The camera in a toy quadcopter's nose needs a surround that frames its lens and closes the hole round it, 300,000 times a year. Depths are from the nose's face, along the lens axis. The hole is a cone, 7.8 mm across at the face and 0.8 mm narrower for each millimetre of depth, in a wall 1.26 mm thick. The lens is 2.7 mm across, with its front 1.4 mm deep; from 2.7 mm to 5.0 mm the barrel is 4.3 mm across, and behind that comes a square sensor. The wide-angle lens needs a free view of at least 100°. The part goes in from outside, after the camera.

Everything here is round about one axis, so the part is a small ring, injection moulded in ABS like the nose, which lets one glue hold both.

Its outside follows the conical hole with 0.06 mm for the glue. The barrel's front stops it 0.06 / 0.4 = 0.15 mm before the two cones would touch, so the hole centres it only to within 0.06 mm. The visible rim is 7.4 mm across. A bore of 4.42 mm slides over the barrel from 2.7 to 4.6 mm deep and lines the surround up with the lens; it stops 0.4 mm short of the sensor.

In front, the lens shows through a 2.9 mm hole at the bottom of a flared recess. The recess opens to 5.2 mm, then to 6.4 mm at the face. Seen from the middle of the lens's front, its edge lies at atan(3.2 / 1.4) = 66° from the axis, so about 130° is free. The mould parts at the rim, and pins from both halves meet in the lens hole.

CAD program (CadQuery, mm):

```python
"""Bezel."""

import cadquery as cq

GAP = 0.1  # between mouldings that only meet
LEAD_IN, GLUE = 0.3, 0.06
FACE_WALL = 1.4  # the bezel's cone ends this deep, just behind the wall
BEZEL_D, BEZEL_STEP_D, BEZEL_STEP, BEZEL_CONE_D, BEZEL_DEPTH = 7.4, 6.4, 0.3, 5.2, 1.7
BEZEL_SEAT, BEZEL_TAPER, BEZEL_L = 7.8, 0.4, 4.6  # the seat is the hole in the nose; the lens looks 20 degrees down, and the cone lets a level slide in the nose's mould leave the hole
LENS_D = 2.7
BARREL_D = 4.3
BARREL_AT = 2.7
BEZEL_RIM = ((BEZEL_SEAT - BEZEL_D) / 2 - GLUE) / BEZEL_TAPER  # how deep the bezel's rim meets its seat

bore, grip, back = LENS_D / 2 + GAP, BARREL_D / 2 + GLUE, BEZEL_SEAT / 2 - BEZEL_TAPER * FACE_WALL - GLUE
bezel = (
    cq.Workplane("XZ")
    .polyline([
        (BEZEL_STEP_D / 2, 0), (BEZEL_D / 2, 0), (BEZEL_D / 2, BEZEL_RIM), (back, FACE_WALL), (back - GAP, BEZEL_L), (grip + LEAD_IN, BEZEL_L), (grip, BEZEL_L - LEAD_IN),
        (grip, BARREL_AT), (bore, BARREL_AT), (bore, BEZEL_DEPTH), (BEZEL_CONE_D / 2 - LEAD_IN, BEZEL_DEPTH - 2 * LEAD_IN),
        (BEZEL_CONE_D / 2, BEZEL_STEP), (BEZEL_STEP_D / 2 - GAP, BEZEL_STEP),
    ])
    .close()
    .revolve(360, (0, 0, 0), (0, 1, 0))
)

result = bezel
```
